- Seals a drone battery's lid to its case against rain, spray and rinsing.
- Datum: middle of the case's opening, y back. The case's flange and the lid are both 240 wide, from y = -47 to 97, with 6 mm corners. The lid has no flange: it stands on the foam with the edge of its wall, 2 mm wide.
- The case opens over x = ±105.5, y = ±43.5. Its flange is plastic, 2.5 thick, and bends between the screws.
- Posts at the screws, (±110, -36) and (±110, 86), 6.5 across, hold the lid's rim 1.4 above the flange. Two more 6.5 bosses stand at (±75, 85).
- A 60 x 12 plug passes down through the flange at (0, 74), and water must not pass it either.
- Packs are opened only by the maker.
- One for each battery, 20,000 a year.

The flange is soft and the screws are far apart, so squeeze alone cannot be trusted. I cut the gasket from 2 mm closed-cell foam with adhesive on both faces.

- At the posts it is pressed to 1.4 mm, or 30 %. Midway between screws the flange gives way, and I estimate only 7 % there. The adhesive closes the joint where pressure does not. The price is that opening a pack means cutting the foam, which the brief allows.
- One large window, 230 x 87 mm, frees the cells' opening and the two front posts. It leaves a rim 5 mm wide at the sides and 3.5 in front, of which the lid's edge meets the outer 2 mm.
- Behind the opening the foam stays whole, with 7 mm holes round the four rear posts and bosses.
- The plug's window is 58.4 x 10.4 mm, 0.8 mm tight on each side. The foam can sit 0.25 mm off on its posts, the plug's board 0.15 mm off on its screws, and I allow 0.2 mm a side for the die's cut. Together that is 0.6 mm, so the foam still presses on the plug by 0.2 mm at the worst place. A window only 0.3 mm tight could leave a gap of 0.3 mm there, and let water in.
- A steel-rule die cuts all of it at once.

The part in OpenSCAD (millimetres):

```openscad
// Battery gasket. Sticks to case and lid, so that it seals where the lip is far from a screw

$fn = 96;

BOTH = [1, -1];
COVER_WALL = 2.5;
FOAM_T = 2;
PACK_DEEP = 46;
LIP = [120, -47, 97];
PLUG_Y = 74;
LID_SCREWS = [for (a = BOTH, y = [-36, 86]) [110 * a, y]];
BATTERY_BOARD_HOLES = [75, 38];
PACK_BOARD_Y = 47;

PACK_BOSSES = [for (a = BOTH, b = BOTH) [a * BATTERY_BOARD_HOLES[0], PACK_BOARD_Y + b * BATTERY_BOARD_HOLES[1]]];
PACK_GASKET_HOLE_D = 7;
PACK_GASKET_HOLES = [for (p = concat(LID_SCREWS, PACK_BOSSES)) if (p[1] > PACK_DEEP) p];
PACK_GASKET_WINDOWS = [
    [5 - LIP[0], LIP[0] - 5, COVER_WALL - PACK_DEEP, PACK_DEEP - COVER_WALL],
    [-29.2, 29.2, PLUG_Y - 5.2, PLUG_Y + 5.2]
];  // over the cells, and 0.8 tight round the plug, more than all play

// A rectangle with rounded corners.
module pane(x0, x1, y0, y1, r) {
    offset(r = r) offset(delta = -r)
        translate([x0, y0]) square([x1 - x0, y1 - y0]);
}

linear_extrude(FOAM_T)
    difference() {
        pane(-LIP[0], LIP[0], LIP[1], LIP[2], 6);
        for (p = PACK_GASKET_HOLES)
            translate(p) circle(d = PACK_GASKET_HOLE_D);
        for (w = PACK_GASKET_WINDOWS)
            pane(w[0], w[1], w[2], w[3], 2);
    }
```
